A diamond blade of up to 450 mm is clamped on a saw motor's shaft between two flanges, and this is the loose one, taken off at every blade change. The shaft is 49.96 mm in diameter and ends 15.8 mm beyond the blade's face; from there an M36 x 2 left-hand thread carries a nut and a washer of 66 mm outside diameter. The fixed flange grips the blade on a ring from 140 to 180 mm. Peak torque is 120 Nm at up to 2900 rpm, in water and grit. For full cutting depth, nothing here may reach more than 95 mm from the axis. Yearly need: 60.

Friction drives the blade, so the flange must press where the lever is long. It touches only on a ring from 140 to 180 mm, matching its partner, and is relieved by 1 mm inside. At a mean radius of 80 mm and a friction of 0.15, with the fixed flange alone driving, 120 Nm needs 120 / (0.15 x 0.08) = 10 kN of clamping, little for an M36 nut. No key is needed on this side.

The flange is 20 mm thick and the shaft enters it by 15.8 mm, so the washer always bears on the flange and never on the shaft's end. An 84 mm hub supports the 66 mm washer, and a cone leads from there to a rim 7 mm thick.

It is turned from C45 bar. Face and bore are cut in one chucking, so the blade runs true.

CAD program (CadQuery, mm):

```python
"""Outer flange."""

import cadquery as cq

ARBOR = 50
FLANGE_D = 180
FLANGE_T = 20

hub = 84
length = FLANGE_T

r, bore = FLANGE_D / 2, ARBOR / 2

# Half section of a round piece, as (radius, z).
result = (
    cq.Workplane("XZ")
    .polyline([
        (bore, 1),
        (r - 21, 1),
        (r - 20, 0),
        (r, 0),
        (r, 7),
        (hub / 2, FLANGE_T - 2),
        (hub / 2, length - 1),
        (hub / 2 - 1, length),
        (bore + 1, length),
        (bore, length - 1),
    ])
    .close()
    .revolve(360, (0, 0, 0), (0, 1, 0))
)
```
